- Connects a rover's steering spindle to its wheel drive, reaching round the tyre on the inboard side.
- Datum: steering axis and ground.
- Spindle: 20 mm round below a 25 mm shoulder at 341 high; a 6.1 mm cross-hole at 331.5.
- Overhead: the steering housing and the rocker, both with their undersides 342 high. The leg steers 100° either way beneath them.
- Tyre: 300 mm across, 116 wide, centred under the spindle.
- Wheel drum: its back face is 62 inboard, axle 150 high. The flange has four 5.5 mm holes, 8 either side of the axle's plane, at 96 and 204 high. Two cable plugs stand in its 90 mm mouth, 28 either side of the axle.
- Worst landing: 510 N up and 360 N sideways at the tyre's contact.
- Sand, stones, rain. A 7 mm harness is tied along it.
- Four per rover, so four a year.

The load path has to leave the spindle, clear the tyre and come back to the drum, so the leg is a crank milled from one block of 6061. A weldment would put its seams at the bends, where the moment is high.

It passes 22 mm over the tyre, and its upright stands 36 mm beside it. The upright is 16 × 30 mm. Near its top the landing gives 510 × 0.102 + 360 × 0.297 = 159 N m, or 124 MPa, under half of the metal's yield. The inner corners have 11 mm fillets.

The boss is 40 mm wide round a reamed 20 mm bore, and an M6 cross screw pins the spindle. Four M5 threads take the drum. A width of 30 mm leaves the plugs at 28 mm free on both sides. A pocket 16 mm deep in the lower back saves about 60 g a leg.

The part in CadQuery (millimetres):

```python
"""Leg. x runs inboard from the steering axis, y is the height above the ground."""

import cadquery as cq

TYRE_D = 300
AXLE_Z = TYRE_D / 2
STEER_BORE = 20  # bearing 32904
LEG_W, LEG_BOSS_W, LEG_BOSS_R, LEG_TOP, LEG_UNDER, LEG_FACE, LEG_BACK, LEG_OUT, LEG_IN = 30, 40, 22, 341, 322, 62, 88, 110, 94
LEG_OUTLINE = ((-LEG_BOSS_R, LEG_UNDER), (68, LEG_UNDER), (LEG_IN, 297), (LEG_IN, 233), (LEG_FACE, 211), (LEG_FACE, 89), (73, 89),
               (LEG_BACK, 115), (LEG_BACK, 205), (LEG_OUT, 225), (LEG_OUT, 305), (76, LEG_TOP), (-LEG_BOSS_R, LEG_TOP))
LEG_FILLET, LEG_POCKET, LEG_POCKET_Z, LEG_SCREWS = 11, (76, 20, 16), 154, (8, 54)
LEG_PIN_Z, LEG_PIN_WELL = (LEG_TOP + LEG_UNDER) / 2, 11

# side profile, with its hollow corners rounded
hollow = [LEG_OUTLINE[k] for k in (1, 2, 3, 8)]
leg = (
    cq.Workplane("XY", origin=(0, 0, -LEG_W / 2))
    .polyline(LEG_OUTLINE)
    .close()
    .extrude(LEG_W)
    .edges("|Z")
    .filter(lambda e: (round(e.Center().x), round(e.Center().y)) in hollow)
    .fillet(LEG_FILLET)
)

# steering boss
boss = cq.Workplane("XY", origin=(0, LEG_PIN_Z, 0)).box(2 * LEG_BOSS_R, LEG_TOP - LEG_UNDER, LEG_BOSS_W)
leg = leg.union(boss)

# pocket in the back
pocket = (
    cq.Workplane("YZ", origin=(LEG_BACK, LEG_POCKET_Z, 0))
    .slot2D(*LEG_POCKET[:2])
    .extrude(-LEG_POCKET[2])
)
leg = leg.cut(pocket)

# steering bore
bore = cq.Workplane("XZ", origin=(0, LEG_TOP, 0)).circle(STEER_BORE / 2).extrude(LEG_TOP - LEG_UNDER + 2)
leg = leg.cut(bore)

# pin: well and clearance hole on one side, M6 thread on the other, all into the bore
pin = cq.Workplane("XY", origin=(0, LEG_PIN_Z, LEG_BOSS_W / 2 - 5))
leg = leg.cut(pin.circle(LEG_PIN_WELL / 2).extrude(5))
leg = leg.cut(pin.circle(6.1 / 2).extrude(-8))
pin_thread = cq.Workplane("XY", origin=(0, LEG_PIN_Z, -LEG_BOSS_W / 2)).circle(6 / 2).extrude(12)
leg = leg.cut(pin_thread)

# four blind M5 holes: thread 9.5 deep, tapping drill 4.2 with its conical tip
thread, thread_depth, d, depth = 5, 9.5, 4.2, 10.75
tapped = (
    cq.Workplane("XZ")
    .polyline([(0, 0), (thread / 2, 0), (thread / 2, thread_depth), (d / 2, thread_depth),
               (d / 2, depth), (0, depth + 0.3 * d)])
    .close()
    .revolve(360, (0, 0, 0), (0, 1, 0))
)
screws = (
    cq.Workplane("YZ", origin=(LEG_FACE, AXLE_Z, 0))
    .rarray(2 * LEG_SCREWS[1], 2 * LEG_SCREWS[0], 2, 2)
    .eachpoint(lambda loc: tapped.val().moved(loc), True)
)
leg = leg.cut(screws)

result = leg
```
